A gripper's users pass their own lines through its middle. This fixed tube keeps that passage separate from the air cylinder around it. z 0 is the ledge on which its foot stands.

- Base socket: 22 bore, with a 1.78 mm X-ring in a 25.06 groove centred at z 2.4.
- A piston hub with a 22 bore and the same kind of ring slides 11.4 mm along the tube, in about 0.08 s a stroke.
- A cover closes the space above at z 55.7, with a 20 mm hole; the tube must not be clamped by it.
- Clear passage: at least 18 mm.
- Pressure outside: up to 8 bar.
- It goes in from below, through the hub's ring, and then into the base's ring.
- Quantity: 400 a year.

A smooth outside for the moving seal matters most here. I fine-turn 6061-T6 tube, hard-anodise it and polish it to Ra 0.4.

The outside is 21.92, which leaves 0.08 mm in the 22 mm bores and squeezes each 1.78 ring to 1.57, or 12%. The bore is 20, matching the cover's hole, so lines meet no step. That leaves a 0.96 mm wall, enough for outside pressure: 0.8 × 10.96 / 0.96 = 9 MPa.

Length is 55.4 mm, so 0.3 mm stays free under the cover and the tube is trapped without being squeezed.

Each end tapers by 0.4 mm in radius over 1 mm. The upper taper opens the hub's ring and the lower one opens the base's. With both ends alike, the tube can't go in the wrong way round.

CAD program (FreeCAD, mm):

```python
"""Centre tube."""

import FreeCAD as App
import Part
from FreeCAD import Vector

BORE_D = 20
SEAL_LEAD_L, SEAL_LEAD_R = 1, 0.4  # lead-in where a seal passes
BODY_H = 50
RECESS_H = 4
TUBE_SEAT_Z = -2.8
HUB_BORE_D = 22
PLATE_T = 6.9
COVER_Z = BODY_H + PLATE_T
TUBE_D = HUB_BORE_D - 0.08
TUBE_Z, TUBE_PLAY = RECESS_H + TUBE_SEAT_Z, 0.3
TUBE_L = COVER_Z - TUBE_Z - TUBE_PLAY


def half_section(points):
    """The face that a turned piece is revolved from: (radius, height) corners."""
    corners = [Vector(r, 0, z) for r, z in points]
    return Part.Face(Part.makePolygon(corners + corners[:1]))


bore, outside = BORE_D / 2, TUBE_D / 2
# both ends alike
tube = half_section([
    (bore, 0), (outside - SEAL_LEAD_R, 0), (outside, SEAL_LEAD_L),
    (outside, TUBE_L - SEAL_LEAD_L), (outside - SEAL_LEAD_R, TUBE_L), (bore, TUBE_L),
]).revolve(Vector(0, 0, 0), Vector(0, 0, 1), 360)

result = tube
Part.show(result)
```
